Two tank necks come up through the floor of a shallow well on top of a cleaning robot. Water spilled while filling must stay in the well and not run down to the electronics. Please design the seal between necks and floor.

Datum: the centre of the round filler neck, 72 mm in diameter. The other neck is oblong, 324 by 160 mm, its centre 166 mm further back, long side across. The floor's holes leave 8 mm round the filler neck and 5 mm round the oblong one. Both necks stand about 14 mm above the floor, and the tanks shift a little on their rubber pads.

The floor is flat, from 68 mm ahead of the datum to 255 mm behind it, and 396 mm wide. Four screw heads, 9.5 mm in diameter, lie at 182 mm to each side, 33 mm ahead and 222 mm behind. Detergent; 1,500 a year.

The necks move against the floor, so the seal has to stretch: 2 mm EPDM sheet, which stands detergent. One sheet for both necks leaves no joint between them, and die cutting needs only a cheap tool.

Both holes are 6 mm smaller than their necks, 66 mm and 318 by 154 mm. This stretches the rubber by about 9 % at the filler and 4 % across the oblong neck, but stretched rubber presses only where a neck is curved. Along the oblong neck's two straight sides, 164 mm long, the bend has to do it: the sheet is pushed down over the necks, so the hole's edge turns up against the neck as a lip, and follows it for almost 3 mm. With holes only 1.8 mm smaller, the edge would overlap the neck there by just 0.9 mm, and a tank that shifts further would let water through. The outer part is bonded to the floor.

The sheet is 348 by 312 mm with 20 mm corners. At 348 mm it passes the screw heads with 3 mm to spare. At the rear it ends 1 mm from the well's wall, and there only 3 mm of it lies on the floor beyond the hole. That is the narrowest bond, and the bent lip pulls at it, so it is the place to look at when the seal is fitted.

The model, in build123d:

```python
"""Neck seal. It fits round both necks, and keeps spilt water in the well.

The origin is the middle of the sheet's underside, 98 mm behind the filler neck's centre; the front is toward -y.
WELL_Y, FILL_AT and MANHOLE_AT count from the robot's own origin, 317 mm behind the filler neck's centre.
"""

import math
from build123d import *

WELL_Y = (-385, -62)
FILL_D = 72
FILL_AT = (0, -317)
MANHOLE_D = 160
MANHOLE_RUN = 164
MANHOLE_AT = (0, -151)
NECK_SEAL = (348, 312)
NECK_SEAL_T = 2
NECK_GRIP = 6  # drawn flat, as cut; on the necks the holes' edges turn up as lips
CUT = Mode.SUBTRACT


def tan(angle):
    return math.tan(math.radians(angle))


def span(u0, u1, v0, v1):
    return [(u0, v0), (u1, v0), (u1, v1), (u0, v1)]


def around(width, height, at=(0, 0)):
    return span(at[0] - width / 2, at[0] + width / 2, at[1] - height / 2, at[1] + height / 2)


def grown(points, by):
    """The polygon, anticlockwise, with every side moved outward."""
    if sum(a[0] * b[1] - b[0] * a[1] for a, b in zip(points, [*points[1:], points[0]])) < 0:
        points = points[::-1]
    corners = [Vector(*p) for p in points]
    normals = [(b - a).normalized().cross(Vector(0, 0, 1)) for a, b in zip(corners, [*corners[1:], corners[0]])]
    return [tuple(p + (n + m) * (by / (1 + n.dot(m))))[:2] for p, n, m in zip(corners, [normals[-1], *normals], normals)]


def outline(plane, points, r=0, grow=0):
    with BuildSketch(plane) as sketch:
        Polygon(*grown(points, grow), align=None)
        if r:
            fillet(sketch.vertices(), r + grow)
    return sketch.sketch


def oblong(plane, length, width, spots=((0, 0),), turn=0):
    with BuildSketch(plane) as sketch:
        with Locations(*spots):
            SlotOverall(length, width, rotation=turn) if length > width else Circle(width / 2)
    return sketch.sketch


def pad(plane, points, depth, r=0, grow=0, draft=0, mode=Mode.ADD):
    """A polygon with round corners, extruded; with draft it narrows on its way."""
    if draft:
        loft([outline(plane, points, r, grow), outline(plane.offset(depth), points, r, grow - abs(depth) * tan(draft))], ruled=True, mode=mode)
    else:
        extrude(outline(plane, points, r, grow), amount=depth, dir=plane.z_dir, mode=mode)


def slots(plane, length, width, depth, spots=((0, 0),), turn=0, mode=CUT):
    extrude(oblong(plane, length, width, spots, turn), amount=depth, dir=plane.z_dir, mode=mode)


NECK_SEAL_Y = WELL_Y[1] - 1 - NECK_SEAL[1] / 2
NECK_SEAL_HOLES = [(d - NECK_GRIP, (x, y - NECK_SEAL_Y)) for d, (x, y) in ((FILL_D, FILL_AT), (MANHOLE_D, MANHOLE_AT))]

with BuildPart() as seal:
    pad(Plane.XY, around(*NECK_SEAL), NECK_SEAL_T, 20)
    for (d, at), run in zip(NECK_SEAL_HOLES, (0, MANHOLE_RUN)):
        slots(Plane.XY, d + run, d, NECK_SEAL_T, [at])

result = seal.part
```
